- Sets the angle at which a boarding ladder's spine hangs from its swivel, to suit the boat's transom.
- Datum: the swivel axis.
- It sits on a bolt with an 8 mm shoulder, in one of three holes 33 mm from the axis and 20 degrees apart.
- It comes to rest against a straight shoulder on the fixed flange, whose line passes 15.3 mm from the axis.
- The flange also has a round nose of 21.5 mm radius about the axis, which the block must clear.
- Along the bolt there is 8.9 mm of room, shared with a bolt head 3 mm high.
- The three holes alone are too coarse: settings about 5 degrees apart are wanted, with no extra parts.
- Load: 4 kN against the shoulder. Salt water.
- Two per ladder, 4,000 a year.

Four settings have to fit between holes 20 degrees apart, and a square has four sides. If its hole is off centre, each side gives a different angle.

At 33 mm from the swivel, 5 degrees is about 2.9 mm. I take a 22 mm square with its hole 4.3 mm off centre one way and 1.45 mm the other. Its sides then lie 6.7, 9.55, 12.45 and 15.3 mm from the bolt. The user turns the block, or turns it over, so that one of the two nearer sides faces the swivel. The 9.55 mm side comes closest to the nose when the 6.7 mm side rests on the shoulder. The bolt then stands 15.3 - 6.7 = 8.6 mm to one side of the swivel axis, and √(33² - 8.6²) = 31.86 mm from it along the shoulder. That leaves 31.86 - 9.55 - 21.5 = 0.8 mm to spare.

It is 5 mm thick, which leaves 0.9 mm beyond the bolt's head. The material is 316, for the load and the salt. The outline is laser cut with 1.5 mm corners; the 8.1 mm hole carries the stop's load, so it is drilled. Tumbling and passivating finish it.

The part in CadQuery (millimetres):

```python
"""Stop block. Its four sides lie at four distances from the bolt. They split the 20 degrees between the bolt's three holes into steps of 5.
It is turned, or turned over, so that one of the two nearer sides faces the swivel.
The origin is on the bolt's axis, 33 mm from the swivel axis, at one face of the block."""

import cadquery as cq

HEAD_HOLE = 8.1
STOP_SIDE, STOP_T, STOP_OFFSET = 22, 5, (4.3, 1.45)  # the stop block, and its hole from its middle
drilled = True

block = (
    cq.Workplane("XY")
    .center(-STOP_OFFSET[0], -STOP_OFFSET[1])
    .rect(STOP_SIDE, STOP_SIDE)
    .extrude(STOP_T)
    .edges("|Z")
    .fillet(1.5)
)
if drilled:
    block = block.cut(cq.Workplane("XY").circle(HEAD_HOLE / 2).extrude(STOP_T))

result = block
```
